Design the outer sleeve of a tapping adapter, which the operator grips with oily hands and which closes the force loop of a spring clutch. Measured forward from the chuck face it stops on, it holds a hardened ring pressed in from the front, 27.36 mm across from 1.5 to 4.7, whose 24.5 mm hub passes out to the chuck. A 27.2 mm pressure ring and 27 mm disc springs move freely from 5 to 16.7. A setting ring, M29 × 0.75, bears on them at 16.7 and must not go in past 16.3. The springs push the two rings apart with up to 1,620 N. A clip of 0.9 mm wire, 30.4 mm inside, sits round the sleeve at 17.8. Its radial leg locks the setting ring, which has notches every 45 degrees, in half steps. The sleeve may be 36 mm across; 3,000 are made a year.

Threads, a press fit and a thin wall all ask for steel that needs no heat after machining. The sleeve is therefore turned from 42CrMo4 bar bought tempered.

A lip 1.5 mm thick at the rear backs the pressed ring. The bore is 27.3 mm for the press fit, then opens to 27.5, so the ring slides in freely until its last few millimetres. The thread ends in a run-out 29.2 mm across, whose floor at 16.3 is also the setting ring's stop.

The weakest section lies where the clip groove, 30.4 mm at its root, overlaps that run-out: 0.6 mm of wall. There 1,620 N gives about 30 MPa. Two 1.2 mm holes, 22.5 degrees apart, take the clip's leg and give the half steps. The rim in front of the groove is 32.2 mm across, so the wire lies flush with it. A diamond knurl, also 32.2 mm over its points, gives grip.

The part in build123d (millimetres):

```python
"""Housing."""

from build123d import *

EDGE = 0.3
BAND_D, BAND_END, REAR_EDGE = 32, 8, 1
NECK_D, NECK_SLOPE = 31.2, 0.8
KNURL_D, KNURL_ROOT_D, KNURL_TEETH = 32.2, 31.5, 84
KNURL_Z, KNURL_PITCH, KNURL_L = 9.5, 1.2, 7.2
HOUSING_L, FRONT_EDGE = 20.2, 0.5
CLIP_Z, GROOVE_D, GROOVE_W = 17.8, 30.4, 1.3
LIP_D, LIP_T = 24.8, 1.5
PRESS_D, PRESS_END, BORE_D = 27.3, 4.7, 27.5
THREAD_D = 29
STOP_Z, RUNOUT_D, RUNOUT_W = 16.3, 29.2, 1.3  # the run-out's floor stops the setting ring
THREAD_Z = STOP_Z + RUNOUT_W
LEG_HOLE_D = 1.2
NOTCHES = 8
NOTCH_ANGLE = -39
HALF_STEP = 180 / NOTCHES
LEG_ANGLE = NOTCH_ANGLE - 2 * HALF_STEP
HOLE_ANGLES = [LEG_ANGLE - 0.5 - k * HALF_STEP for k in range(2)]  # the leg's play lies inside its bend; the second hole gives half steps


def outline(*corners):
    """Half section of a turned piece, from (diameter, z) corners."""
    return Polygon(*[(d / 2, z) for d, z in corners], align=None)


def corners(sketch, *places):
    """The corners of a half section at these (diameter, z)."""
    return [sketch.vertices().sort_by_distance((d / 2, z, 0))[0] for d, z in places]


def radial(count, z, start=0):
    """Planes at height z that look outward from the axis, evenly spaced."""
    return [Plane(Rot(Z=start + 360 * k / count) * Plane.YZ.location * Pos(0, z)) for k in range(count)]


def make_knurl():
    """A sleeve of four-sided points: on a grid of half pitches, every other node is a crest."""
    columns, rows = 2 * KNURL_TEETH, round(2 * KNURL_L / KNURL_PITCH)

    def node(i, j):
        crest = (i + j) % 2 == 0 and 0 < j < rows
        return Vector((KNURL_D if crest else KNURL_ROOT_D) / 2, 0, KNURL_Z + j * KNURL_PITCH / 2).rotate(Axis.Z, 360 * i / columns)

    faces = [[node(i, j) for i in range(columns)] for j in (0, rows)]
    for i in range(columns):
        for j in range(rows):
            a, b = (i, i + 1) if (i + j) % 2 else (i + 1, i)
            faces += [[node(a, j), node(a, j + 1), node(b, j + 1)], [node(a, j), node(b, j), node(b, j + 1)]]
    with BuildPart() as knurl:
        add(Solid(Shell([Face(Wire.make_polygon(points)) for points in faces])).fix(), clean=False)
        with BuildSketch():
            Circle(GROOVE_D / 2)
        extrude(amount=HOUSING_L, mode=Mode.SUBTRACT, clean=False)
    return knurl.part


groove_z, groove_end = CLIP_Z - GROOVE_W / 2, CLIP_Z + GROOVE_W / 2
knurl = make_knurl()
with BuildPart() as housing:
    with BuildSketch(Plane.XZ) as section:
        outline((LIP_D, 0), (BAND_D, 0), (BAND_D, BAND_END), (NECK_D, BAND_END + NECK_SLOPE),
                (NECK_D, groove_z), (GROOVE_D, groove_z), (GROOVE_D, groove_end), (KNURL_D, groove_end),
                (KNURL_D, HOUSING_L), (THREAD_D, HOUSING_L), (THREAD_D, THREAD_Z), (RUNOUT_D, THREAD_Z),
                (RUNOUT_D, STOP_Z), (BORE_D, STOP_Z), (BORE_D, PRESS_END + EDGE), (PRESS_D, PRESS_END),
                (PRESS_D, LIP_T), (LIP_D, LIP_T))
        chamfer(corners(section, (BAND_D, 0)), REAR_EDGE)
        chamfer(corners(section, (KNURL_D, HOUSING_L)), FRONT_EDGE)
        chamfer(corners(section, (LIP_D, 0)), EDGE)
    revolve(axis=Axis.Z)
    for angle in HOLE_ANGLES:
        with BuildSketch(radial(1, CLIP_Z, angle)[0]):
            Circle(LEG_HOLE_D / 2)
        extrude(amount=KNURL_D, mode=Mode.SUBTRACT)
    add(knurl, clean=False)

result = housing.part
```
